In a prosthetic hand, a small drive screw turns in an aluminium shelf. A thrust bearing below takes its pull; this part must guide it sideways and take its push.

Measured up from the ledge that the thrust bearing seats on:
- the shelf's hole is 5.5 mm across up to 1.2 mm, and 6.8 mm from there to the shelf's top at 1.5 mm;
- the stainless shaft is 3.99 mm across;
- a clip on the shaft, 7 mm outside, has its underside at 2.1 mm and turns with it.

Loads are about 25 N sideways from gears and up to 80 N downward through the clip, at some 2,200 rpm for a second at a time. Grease is put in at assembly only. The bearing's washer must not be touched. 2,000 are needed a year.

Stainless turning in aluminium would gall, so I put phosphor bronze between them. It is turned with seat and bore in one chucking, which keeps the two concentric.

The bore is turned to 4.03 mm. The outside is 5.53 mm and is pressed into the 5.5 mm hole. That closes the bore by about 0.02 mm and leaves about 0.02 mm of running play, which is enough for a greased 4 mm shaft. A flange of 6.6 x 0.8 mm seats on the step at 1.2 mm. It gives the clip a bronze face to rub on, and it carries the 80 N into the shelf without loading the press fit.

The lower end stops 0.1 mm short of the ledge, so it can't touch the bearing's washer. That leaves 1.9 mm of length, of which the bevel at the bore's lower mouth takes 0.2 mm. It is short, but 25 N on 4 x 1.7 mm is only about 3.7 MPa. The leading edge is bevelled to start the press.

The model, in build123d:

```python
"""Screw bush. It takes the gears' side load, and by the screw's clip the thrust of the opening finger.

z runs up the screw; the ledge that the thrust bearing seats on is at z = -66.
"""

from build123d import *

LEAD_IN = 0.3
RUN = 0.03
SCREW_D = 4
SHELF_TOP = -64.5
BEARING = (4, 9, 4)
BUSH_D = 5.5
BUSH_FLANGE = (6.6, 0.8)
BUSH_SEAT = SHELF_TOP - 0.3
GEAR_TOP = -70
BEARING_LEDGE, BUSH_TOP = GEAR_TOP + BEARING[2], BUSH_SEAT + BUSH_FLANGE[1]


def screw_bush_profile():
    """(radius, z) from the lower end up."""
    r, end = BUSH_D / 2 + 0.015, BEARING_LEDGE + 0.1
    return [(r - 0.15, end), (r, end + LEAD_IN), (r, BUSH_SEAT), (BUSH_FLANGE[0] / 2, BUSH_SEAT), (BUSH_FLANGE[0] / 2, BUSH_TOP)]


profile, r = screw_bush_profile(), (SCREW_D + RUN) / 2
with BuildPart() as bush:
    with BuildSketch(Plane.XZ):
        Polygon((r, profile[0][1] + 0.2), (r + 0.2, profile[0][1]), *profile, (r, BUSH_TOP), align=None)
    revolve(axis=Axis.Z)

result = bush.part
```
